On a wafer chuck, the rod that drives the claw runs below an arm, while the claw works above it. Design the piece that joins them through the arm's slot. Heights count from the rod's axis, radii from the spindle's, with the claw shut.

- Rod: 3.9 mm across, ending in a shoulder at radius 114.5. An M3 stud stands 5.5 mm out of it; the 0.9 mm next to the shoulder has no thread.
- Claw: 4.8 mm wide, foot at height 8.8 from radius 133.3, M1.6 thread at 136. A heel on it hangs 1 mm down beyond radius 138.1. It is changed on the machine, from below.
- Arm: underside at 8.5; slot 5.2 mm wide from radius 121 to 143.9.
- Housing: cheeks 8 mm apart, to radius 118.
- Beams: 4.5 mm below the axis at their highest.

Rod, claw and this piece move 3 mm outward. The wafer pushes the claw outward with 4.2 N at height 15.4. Clean room. 300 a year.

The carrier is a crank-shaped plate: low at the rod, high under the claw. It is 4.8 mm wide and so has 0.2 mm on each side in the arm's slot. Up to radius 124 its top stays at 8 mm, 0.5 mm under the arm; then it rises into the slot.

The wafer tips it with 4.2 x 15.4 = 65 N mm, so it is drawn hard against the rod's shoulder by the M3 stud. At 0.25 N m that gives 0.25 / (0.2 x 0.003) = about 417 N. A relief 3.1 mm wide and 1 mm deep takes the stud's plain part, without which the faces would not meet.

The underside slopes up to a tongue 1.7 mm thick, so that the claw's screw can be reached from below. Through the screw hole the tongue sees 4.2 x 7.4 / (3 x 1.7² / 6) = 22 MPa, far under the yield of 6061-T6. Its square end at radius 138.1 meets the claw's heel and keeps the claw straight.

It is milled and anodised.

The model, in build123d:

```python
"""Claw carrier. Rises from the jaw rod's end into the arm's slot; y = 0 on the rod's shoulder, at radius 114.5, z = 0 on the rod's axis.

The constants' heights count from the machine's floor, 160.5 under that axis.
"""

from build123d import *

JAW_Z = 160.5
CLAW_THREAD = (1.6, 3.9)
CARRIER_THREAD = (3, 6.3)
PAD_W = 4.8
GRIP_ARM_Z = 169
HOUSING_END_Y = 114
STUD_RELIEF = (3.1, 1)  # in the carrier, for the thread's run-out: diameter, depth
CLAW_CARRIER_Y = HOUSING_END_Y + 0.5
CLAW_SCREW_Y = 136
CLAW_TONGUE_Z = 167.6
CLAW_HEEL_YS = (138.1, 139.6)
CLAW_Z = 169.3
CLAW_CARRIER_SIDE = [  # (y, z)
    (CLAW_CARRIER_Y, JAW_Z - 2.5), (122, JAW_Z - 2.5), (132, CLAW_TONGUE_Z), (CLAW_HEEL_YS[0], CLAW_TONGUE_Z),
    (CLAW_HEEL_YS[0], CLAW_Z), (126, CLAW_Z), (124, GRIP_ARM_Z - 0.5), (CLAW_CARRIER_Y, GRIP_ARM_Z - 0.5),
]
PITCH = {1.6: 0.35, 2: 0.4, 2.5: 0.45, 3: 0.5, 4: 0.7, 6: 1}
CLEAR = {1.6: 1.8, 2: 2.4, 2.5: 2.9, 3: 3.4, 4: 4.5, 6: 6.6}
DOWN = (0, 0, -1)
BACK = (0, 1, 0)
STANDING = (Align.CENTER, Align.CENTER, Align.MIN)
CUT = Mode.SUBTRACT


def span(size):
    return -size / 2, size / 2


def about(points, origin):
    return [(a - origin[0], b - origin[1], *rest) for a, b, *rest in points]


def facing(points, way):
    """Places whose z points along way."""
    return [Plane(p, z_dir=way).location for p in points]


def outline(plane, corners):
    """A closed sketch through corners (a, b) or (a, b, radius)."""
    with BuildSketch(plane) as sketch:
        Polygon(*[c[:2] for c in corners], align=None)
        for a, b, *radius in corners:
            if radius:
                fillet(sketch.vertices().sort_by_distance((a, b, 0))[0], radius[0])
    return sketch.sketch


def slab(plane, corners, start, end, mode=Mode.ADD):
    extrude(outline(plane.offset(start), corners), end - start, dir=plane.z_dir, mode=mode)


def drill(points, way, d, depth):
    with Locations(*facing(points, way)):
        Cylinder(d / 2, depth, align=STANDING, mode=CUT)


def tap(points, way, m, depth):
    """A blind thread; the tap drill runs two pitches further."""
    drill(points, way, m, depth)
    drill(points, way, m - PITCH[m], depth + 2 * PITCH[m])


with BuildPart() as carrier:
    slab(Plane.YZ, about(CLAW_CARRIER_SIDE, (CLAW_CARRIER_Y, JAW_Z)), *span(PAD_W))
    tap([(0, 0, 0)], BACK, *CARRIER_THREAD)
    drill([(0, 0, 0)], BACK, *STUD_RELIEF)
    drill([(0, CLAW_SCREW_Y - CLAW_CARRIER_Y, CLAW_Z - JAW_Z)], DOWN, CLEAR[CLAW_THREAD[0]], CLAW_Z - CLAW_TONGUE_Z)

result = carrier.part
```
